Under the base plate of a folding grill, three wire links swing the legs in and out. This part is the hinge that ties one link to the 0.8 mm stainless plate; 60,000 are needed a year. The link is a U of 2.5 mm wire. Its cross piece is the hinge pin: the arms are 16.5 mm apart inside, and the wire is straight over the middle 8 mm. The hinge axis lies 2.8 mm under the plate's lower face and 3.5 mm outboard of the plate's edge, with flat plate inboard of that for 20 mm. The link swings through about 166° below the plate and pulls outward with up to 95 N. When packed, a leg leaves 15 mm of height under the plate. The linkage needs some play, and it gets ash and rain.

The wire's cross piece is closed off by its own arms, so nothing can be threaded over it. The hinge therefore starts as an open hook, stamped from 1.2 mm stainless 304, and is curled shut round the wire.

The curl wraps 300° and leaves a gap of about 0.2 mm, too small for the wire to escape. Its bore is 3.2 mm, and the play round the wire takes up tolerances in the linkage. At 11 mm wide it fits between the arms.

The tongue is tangent to the top of the curl, so it lies flat on the plate while the axis sits 2.8 mm below. It reaches 22 mm inboard, which gives about 18 mm of contact for spot welds. The pull runs nearly along it. At the curl's root, 95 N × 2.2 mm over 2.64 mm³ is 79 MPa, plus 7 MPa of direct pull, well under yield.

The model, in CadQuery:

```python
"""Link bracket. A tongue whose end is curled shut round the link.

The origin is on the hinge axis, with x outboard and z up: the plate's lower face is at z = 2.8, its edge at x = -3.5.
"""

from math import cos, radians, sin
import cadquery as cq

STRIP = 1.2  # legs and brackets
EYE_BORE_R = 1.6
EYE_W, EYE_TAIL, EYE_WRAP = 11, 22, 300

r = EYE_BORE_R + STRIP / 2
r_out = EYE_BORE_R + STRIP


def polar(radius, angle):
    return radius * cos(radians(angle)), radius * sin(radians(angle))


mid, end = 90 - EYE_WRAP / 2, 90 - EYE_WRAP

bracket = (
    cq.Workplane("XZ")
    .moveTo(-EYE_TAIL, r - STRIP / 2)
    .lineTo(0, EYE_BORE_R)
    .threePointArc(polar(EYE_BORE_R, mid), polar(EYE_BORE_R, end))
    .lineTo(*polar(r_out, end))
    .threePointArc(polar(r_out, mid), (0, r_out))
    .lineTo(-EYE_TAIL, r + STRIP / 2)
    .close()
    .extrude(EYE_W / 2, both=True)
)

result = bracket
```
